A plastic drip tray lies in a sheet-metal pan against the pan's front lip. We need the piece behind it that keeps it forward and centred. Trays vary by a millimetre or two, so the piece is set once against its own tray.

Datum: tray centreline (x), nominal rear line of the tray (y, rearward), pan floor (z).
- At 8 mm height the tray's rear wall is at y 1. Two lugs stand out from it to y 5. Their inner sides are 98 apart, with corners rounded to about 3.
- The pan has two slots for M4 at x ±35, centred on y 13.5, with 3 mm of travel each way along y. They are reached from below only.

A hand may push the tray back with 60 N. Dilute acid drips here. 800 a year.

One flat piece can both stop and centre the tray if its ends are slanted. The front edge is 96 wide, so it enters between the lugs. From there 45° slants of 6 mm widen it to 108 and meet both rounded lug corners. Pushing it forward centres the tray, whatever size the tray came out. The front edge lies at y 2.5, clear of the wall at y 1, so the lugs make the contact.

It is laser cut from 8 mm aluminium 6061-T6 and anodised. Against the drips this is only a delay, as acid below about pH 4 dissolves the anodising and then the metal. Drips that get behind the tray must be rinsed off and wiped dry, not left to stand. The screws can only come from below, so the holes at x ±35 are tapped M4 right through. The 8 mm gives eleven turns of thread, and no loose nuts are needed. The body is 22 deep, with the holes in the middle of that depth. The rear corners are rounded to 3.

CAD program (CadQuery, mm):

```python
"""Tray stop."""

import cadquery as cq

PAN_X = 18
TRAY_STOP_L = 108
TRAY_STOP_W = 22
TRAY_STOP_T = 8
TRAY_STOP_NOSE = 2.5
TRAY_STOP_SLANT = 6
TRAY_STOP_SCREWS = [(PAN_X + x, TRAY_STOP_NOSE + TRAY_STOP_W / 2) for x in (-35, 35)]

result = (
    cq.Workplane("XY", origin=(0, TRAY_STOP_NOSE, 0))
    .box(TRAY_STOP_L, TRAY_STOP_W, TRAY_STOP_T, centered=(True, False, False))
    .edges("|Z").edges("<Y").chamfer(TRAY_STOP_SLANT)
    .edges("|Z").edges(">Y").fillet(3)
    .faces(">Z").workplane(origin=(0, 0, 0))
    .pushPoints([(x - PAN_X, y) for x, y in TRAY_STOP_SCREWS])
    .hole(4)
)
```
